The liquid tank of a spraying drone drains through a threaded spigot low on its front. The cap for it also carries the hose connection.

Take the tank's boss as datum. The spigot stands 16 mm out from it, with an M30 x 2 thread and an 18 mm bore. A strainer sits in it with a rubber rim, 29 mm across and 2 mm thick, that lies on the spigot's end and has to be squeezed by 0.4 mm to seal. The hose elbow has a G1/4 male thread 7 mm long and a 16 mm hexagon that seats on your outer face. The cap must not touch the boss before it seals.

Users take it off by hand, with wet gloves, to clean the strainer. The spigot's axis is 124 mm above the ground, and 80 mm must stay free. Pressure is only the tank's head, 0.04 bar. Spray chemicals; 400 a year.

For 400 a year I turn it from acetal bar, which saves a mould with two threads. Acetal cuts clean threads and takes water and most spray mixes.

The skirt is 15 mm deep. With the strainer's rim squeezed to 1.6 mm, its edge stops 2.6 mm short of the boss, so the rim always seals first. The M30 x 2 thread ends in a 4 mm relief before the floor, which gives the tool room to run out and the rim a flat seat. But the thread's crests leave only 27.8 mm, and the rim has to pass them: at 29 mm, they scrape over the outer 0.6 mm of the rubber each time the cap goes on or off, and wear the seal. So I ask the strainer's designer for a rim 27 mm across. It passes the crests with 0.4 mm to spare all round, and still covers a ring 4.5 mm wide round the spigot's bore.

The end is 9 mm thick and tapped G1/4 right through, more than the elbow's 7 mm.

For wet gloves there are six flutes, 16 mm in diameter, cut into the 48 mm outside before turning. They leave 3.7 mm of wall over the relief. At 48 mm across, the cap keeps 100 mm above the ground.

The model, in build123d:

```python
"""Outlet cap. The floor of its bore is at z = 0, the port points up."""

import math
from build123d import *

DOWN = (Align.CENTER, Align.CENTER, Align.MAX)


def ring_of(radius, count, start=0):
    turns = [math.radians(start + 360 * k / count) for k in range(count)]
    return [(radius * math.cos(a), radius * math.sin(a)) for a in turns]


def outline(points, plane=Plane.XY):
    """A polygon as a face; a third number rounds that corner."""
    with BuildSketch(plane) as sketch:
        Polygon(*[p[:2] for p in points], align=None)
        for x, y, radius in (p for p in points if len(p) > 2):
            fillet(sketch.vertices().sort_by_distance((x, y, 0))[0], radius)
    return sketch.sketch


def bored(places, d, depth):
    with Locations(*places):
        Cylinder(d / 2, depth, align=DOWN, mode=Mode.SUBTRACT)


def at_height(points, z):
    return [Pos(x, y, z) for x, y in points]


OUTLET_D = 30
SPOUT_D = 48
SPOUT_DEEP = 15
SPOUT_END = 9
SPOUT_RELIEF = 4
PORT_D = 13.16
SPOUT_FLUTES, SPOUT_FLUTE_D = ring_of(27, 6), 16  # finger grips

r, bore, port = SPOUT_D / 2, OUTLET_D / 2, PORT_D / 2
section = outline([(port, SPOUT_END), (r - 2, SPOUT_END), (r, SPOUT_END - 2), (r, 0.5 - SPOUT_DEEP), (r - 0.5, -SPOUT_DEEP), (bore + 0.5, -SPOUT_DEEP), (bore, 0.5 - SPOUT_DEEP),
                   (bore, -SPOUT_RELIEF), (bore + 0.3, -SPOUT_RELIEF), (bore + 0.3, 0), (port, 0)], Plane.XZ)
with BuildPart() as cap:
    revolve(section, Axis.Z)
    bored(at_height(SPOUT_FLUTES, SPOUT_END), SPOUT_FLUTE_D, SPOUT_END + SPOUT_DEEP)

result = cap.part
```
